The left upright of a classroom bookcase, 500 a year, stands between panels 755 mm apart that reach y ±207.5 and shares a 25 kg shelf; 2 mm strips will cover its front and rear edges. From its inner face's centre (y rearward, z up), 7 mm bolts enter each end at y -127 and 114, for 15 x 13 mm cams centred 34 mm in; 8 mm dowels project 24 mm at y -95 and 82 below, -63 and 50 above, all 9 mm behind the face. A 4 mm back drops in from above, front face at y 180, reaching 5.5 mm into the upright; a rail at y 171 brings a 6.3 mm thread at z 0 and an 8 mm dowel at z -16, both 11 mm deep; 5 mm shelf pins, 9 mm long, sit at y -139 and 113, z -6.5; hinge plates need 5 mm holes at y -152, z ±26, ±58, ±319.5 and ±351.5.

With bolts and dowels 9 mm behind the inner face, an 18 mm board puts them at mid-thickness. It is melamine-faced MDF, 755 x 405 mm; with its strips on, it ends 3 mm inside the panels' edges.

Cam bores 13.5 mm deep leave 4.5 mm of board, so nothing shows outside. The bolts reach them through 8 mm holes in the ends. The dowel holes beside them are 25 mm deep. Their different spacing at foot and head stops the board being fitted upside down.

The back's groove is 4.4 mm wide and 6 mm deep. It runs the full height, because a stopped groove would bar the back from sliding in.

Shelf and hinge holes are all 5 mm across and 10 mm deep, one drill and one setting. Four more shelf holes are bored above and below the used pair. A router does the face work; the ends are bored separately.

CAD program (CadQuery, mm):

```python
"""Upper left side, lying flat: origin at the outer face's centre, x down the upright, y rearward, inner face on top at z = 18."""

import cadquery as cq

DEPTH, HEIGHT = 415, 1644
BOARD = 18
EDGING = 2
OVERHANG = 3                  # of the horizontal panels, all round
PLINTH_H = 75
GLIDE_H = 5
SIDE_DEPTH = DEPTH - 2 * OVERHANG
BASE_Z = GLIDE_H + PLINTH_H
OPENING_H = (HEIGHT - BASE_Z - 3 * BOARD) / 2
STOREY = OPENING_H + BOARD
ROW_PITCH = STOREY / 4
LOWER = 0
UPPER = 1
LEFT = -1
FOOT = -1
HEAD = 1
SIDE_CORE = SIDE_DEPTH - 2 * EDGING           # as cut, before edging
BACK_Y = {UPPER: 180, LOWER: 170}             # inner faces; the lower is set in, to part the middle panel's grooves
GROOVE_W = 4.4
GROOVE_DEPTH = 6
GROOVE_Y = {m: y + GROOVE_W / 2 for m, y in BACK_Y.items()}
RAIL_Y = BACK_Y[UPPER] - BOARD / 2
CAM_BORE, CAM_BORE_DEPTH, CAM_END, BOLT_HOLE = 15, 13.5, 34, 8
CAM_OFFSET = 16               # keeps the bolts in the two faces of the middle panel apart
CAM_FRONT, CAM_REAR = -127, 114
CAM_Y = {UPPER: (CAM_FRONT, CAM_REAR), LOWER: (CAM_FRONT + CAM_OFFSET, CAM_REAR - CAM_OFFSET)}
BOLT_PILOT = 5
DOWEL_D = 8
DOWEL_PITCH = 32
FACE_DEPTH, END_DEPTH = 12, 25
DOWEL_STEP = {FOOT: DOWEL_PITCH, HEAD: 2 * DOWEL_PITCH}       # from the cams; unequal, so that a side fits one way up only
DOWEL_Y = {(m, end): (front + step, rear - step) for m, (front, rear) in CAM_Y.items() for end, step in DOWEL_STEP.items()}
RAIL_DOWEL_Z = -DOWEL_PITCH / 2                               # under the rail's cam, which lies behind the shelf
SYSTEM_D, SYSTEM_DEPTH, SYSTEM_PITCH = 5, 10, 32
HINGE_Y, HINGE_END = -152, 26
HINGE_Z = [way * (z + k * SYSTEM_PITCH) for way in (-1, 1)
           for z in (HINGE_END, OPENING_H / 2 - HINGE_END - SYSTEM_PITCH) for k in (0, 1)]
SHELF_Z = [k * ROW_PITCH - BOARD / 2 for k in (-1, 0, 1)]     # undersides, from a module's middle
SUPPORT_Y = (-139, 113)


def cam_holes(module):
    return [(end * (OPENING_H / 2 - CAM_END), y) for end in (-1, 1) for y in CAM_Y[module]]


def system_holes(hand):
    """A side's x runs up on the right and down on the left."""
    return ([(z, HINGE_Y) for z in sorted(HINGE_Z)]
            + [(hand * (z + SYSTEM_D / 2), y) for y in SUPPORT_Y for z in SHELF_Z])


def bore_face(body, points, d, depth):
    """Blind holes down from the top face."""
    holes = cq.Workplane("XY", origin=(0, 0, BOARD)).pushPoints(points).circle(d / 2).extrude(-depth)
    return body.cut(holes)


def bore_ends(body, length, ys, d, depth, ends=(-1, 1)):
    for end in ends:
        holes = (
            cq.Workplane("YZ", origin=(end * length / 2, 0, BOARD / 2))
            .pushPoints([(y, 0) for y in ys])
            .circle(d / 2)
            .extrude(-end * depth)
        )
        body = body.cut(holes)
    return body


module = UPPER
hand = LEFT

side = cq.Workplane("XY").box(OPENING_H, SIDE_CORE, BOARD, centered=(True, True, False))
side = side.cut(
    cq.Workplane("XY", origin=(0, GROOVE_Y[module], BOARD - GROOVE_DEPTH))
    .box(OPENING_H, GROOVE_W, GROOVE_DEPTH, centered=(True, True, False))
)
side = bore_face(side, cam_holes(module), CAM_BORE, CAM_BORE_DEPTH)
side = bore_face(side, system_holes(hand), SYSTEM_D, SYSTEM_DEPTH)
side = bore_ends(side, OPENING_H, CAM_Y[module], BOLT_HOLE, CAM_END)
for end in (FOOT, HEAD):
    side = bore_ends(side, OPENING_H, DOWEL_Y[module, end], DOWEL_D, END_DEPTH, ends=[hand * end])
if module == UPPER:
    side = bore_face(side, [(0, RAIL_Y)], BOLT_PILOT, FACE_DEPTH)
    side = bore_face(side, [(hand * RAIL_DOWEL_Z, RAIL_Y)], DOWEL_D, FACE_DEPTH)

result = side
```
